- Covers the foot end of a floating tabletop's steel frame, where staff and trolleys pass.
- Datum: the frame's end face, on its centreline; x runs toward the head, z = 0 at the tabletop's underside.
- Frame: 480 mm wide, 70 mm high; its end face has M5 threads at ±165 mm, z = -35.
- On each side a rail post, 50 mm long and 20 mm high, stands out from the frame at x = 54, z = -21. The posts are fitted after this part.
- Side covers begin at x = 89.
- Knocks, disinfectant, dripping fluids. Cream, no sharp edges toward people.
- One per table, 150 tables a year.

Trolleys will hit this end, so it is steel: 2 mm DC01, laser cut, rounded along its edges, bent twice and powder coated.

The shape is a U that wraps the frame. Its back lies flat on the end face and is held by two M5 screws, so a knock goes straight into the frame. The legs run 89 mm toward the head and end where the side covers begin. They are 490 mm apart inside, which leaves 5 mm to the frame on each side. The bends have a 4 mm outside radius, so the outer corners are round. The lower edges lie open to hands, and straight from the laser they would be square and sharp, which the brief forbids. So all cut edges, those of the windows too, are rounded to 0.5 mm while the blank is still flat, and the lower corners of the legs have a radius of 5 mm.

The part is 58 mm high and starts 2 mm below the tabletop, so the top can be lifted off freely. A window of 58 x 22 mm in each leg lets the rail post through, with 4 mm to spare lengthwise and 1 mm in height.

The model, in build123d:

```python
"""End valance. Wraps the frame's foot end.

Drawn in the table's coordinates, with z up from the floor: the brief's datum lies at x = -1124, y = 0, z = 985.
"""

import math
from build123d import *

UP, DOWN, HEAD, FOOT, FAR, NEAR = (Vector(v) for v in ((0, 0, 1), (0, 0, -1), (1, 0, 0), (-1, 0, 0), (0, 1, 0), (0, -1, 0)))


def grid(us, vs):
    return [(u, v) for u in us for v in vs]


def both(half, middle=0):
    return middle - half, middle + half


CLEAR = {3: 3.4, 4: 4.5, 5: 5.5, 6: 6.6, 8: 9, 10: 11, 12: 13.5, 16: 17.5, 20: 22}  # ISO 273, medium
SHROUD_THICK = 2
END_PLATE_THICK = 10
SIDE_X = (-1114, 1044)
VALANCE_X = (-1035, -133)
HEAD_VALANCE_X = (-131, 675)
END_VALANCE_X, END_VALANCE_Z, END_VALANCE_HALF, END_VALANCE_SCREWS = (SIDE_X[0] - END_PLATE_THICK - SHROUD_THICK, VALANCE_X[0]), (925, 983), 245, grid(both(165), [950])
END_VALANCE_CORNER = 5  # radius of the legs' lower corners, which lie open to hands
SIDE_RAIL_X = (-1095, 785)
SIDE_RAIL_Z = 964
RAIL_POST = (50, 20)
RAIL_POST_PLAY = 1
RAIL_POSTS = [SIDE_RAIL_X[0] + RAIL_POST[0] / 2, *(x for start, end in (VALANCE_X, HEAD_VALANCE_X) for x in (start + 100, (start + end) / 2, end - 100)), SIDE_RAIL_X[1] - RAIL_POST[0] / 2]


def plane(axis, level):
    """The sketch plane across an axis: its coordinates are (y, z), (x, z) or (x, y)."""
    return {"x": Plane.YZ.offset(level), "y": Plane.XZ.offset(-level), "z": Plane.XY.offset(level)}[axis]


def on(axis, level, spots):
    return [plane(axis, level).from_local_coords(Vector(*spot)) for spot in spots]


def at(point, way=UP, x_dir=None):
    """A place whose z points along way."""
    way = Vector(way).normalized()
    return Plane(Vector(point), x_dir or (HEAD - way * way.X if abs(way.X) < 0.9 else FAR - way * way.Y), way).location


def path(corners, closed=True):
    """Edges through corners (u, v) or (u, v, radius)."""
    points, edges, last = [Vector(*c[:2]) for c in corners], [], None
    for k, (corner, p) in enumerate(zip(corners, points)):
        start = end = p
        if len(corner) > 2 and corner[2]:
            a, b = (points[k - 1] - p).normalized(), (points[(k + 1) % len(points)] - p).normalized()
            half = math.radians(a.get_angle(b)) / 2
            start, end = p + a * (corner[2] / math.tan(half)), p + b * (corner[2] / math.tan(half))
        if last is None:
            first = start
        elif (start - last).length > 1e-6:
            edges.append(Edge.make_line(last, start))
        if start is not end:
            edges.append(Edge.make_three_point_arc(start, p + (a + b).normalized() * (corner[2] / math.sin(half) - corner[2]), end))
        last = end
    return edges + [Edge.make_line(last, first)] * (closed and (first - last).length > 1e-6)


def face_of(edges):
    face = Face(Wire(edges))
    return face if face.normal_at().Z > 0 else -face


def poly(corners):
    return face_of(path(corners))


def mirrored(half):
    """Corners that are symmetric about v = 0, from one side's."""
    return [*half, *[(c[0], -c[1], *c[2:]) for c in half[::-1]]]


def rect(us, vs, radius=0):
    return poly([(us[0], vs[0], radius), (us[1], vs[0], radius), (us[1], vs[1], radius), (us[0], vs[1], radius)])


def prism(face, axis, span, draft=0, mode=Mode.ADD):
    """Extrudes a sketch from span[0] to span[1] along an axis; draft narrows it on the way."""
    way = {"x": HEAD, "y": FAR, "z": UP}[axis] * math.copysign(1, span[1] - span[0])
    face = plane(axis, span[0]) * face.face()
    return extrude(face if face.normal_at().dot(way) > 0 else -face, abs(span[1] - span[0]), way, taper=draft, mode=mode)


def pocket(face, axis, span, draft=0):
    prism(face, axis, span, draft, Mode.SUBTRACT)


def boss(points, way, d, length, mode=Mode.ADD):
    with Locations(*[at(p, way) for p in points]):
        Cylinder(d / 2, length, align=(Align.CENTER, Align.CENTER, Align.MIN), mode=mode)


def drill(points, way, d, depth, above=0):
    """Holes from points along way; above clears a slanted or rough face over them."""
    boss([Vector(p) - way * above for p in points], way, d, depth + above, Mode.SUBTRACT)


ALL = (-4000, 4000)


def sheet_channel(xs, half):
    """The section of a bent channel from its back to its tips; half is inside its legs."""
    (back, tips), t = xs, SHROUD_THICK
    side = [(back, half + t, 2 * t), (tips, half + t), (tips, half), (back + t, half, t)]
    return poly(mirrored(side))


def post_window(x):
    width, height = (size / 2 + RAIL_POST_PLAY for size in RAIL_POST)
    return rect(both(width + 3, x), both(height, SIDE_RAIL_Z), 4)


with BuildPart() as valance:
    prism(sheet_channel(END_VALANCE_X, END_VALANCE_HALF), "z", END_VALANCE_Z)
    fillet(valance.edges().filter_by(Axis.Y).group_by(Axis.X)[-1].group_by(Axis.Z)[0], END_VALANCE_CORNER)
    drill(on("x", END_VALANCE_X[0], END_VALANCE_SCREWS), HEAD, CLEAR[5], SHROUD_THICK)
    pocket(post_window(RAIL_POSTS[0]), "y", ALL)

# All cut edges are rounded to 0.5 on the flat blank; that isn't drawn
result = valance.part
```
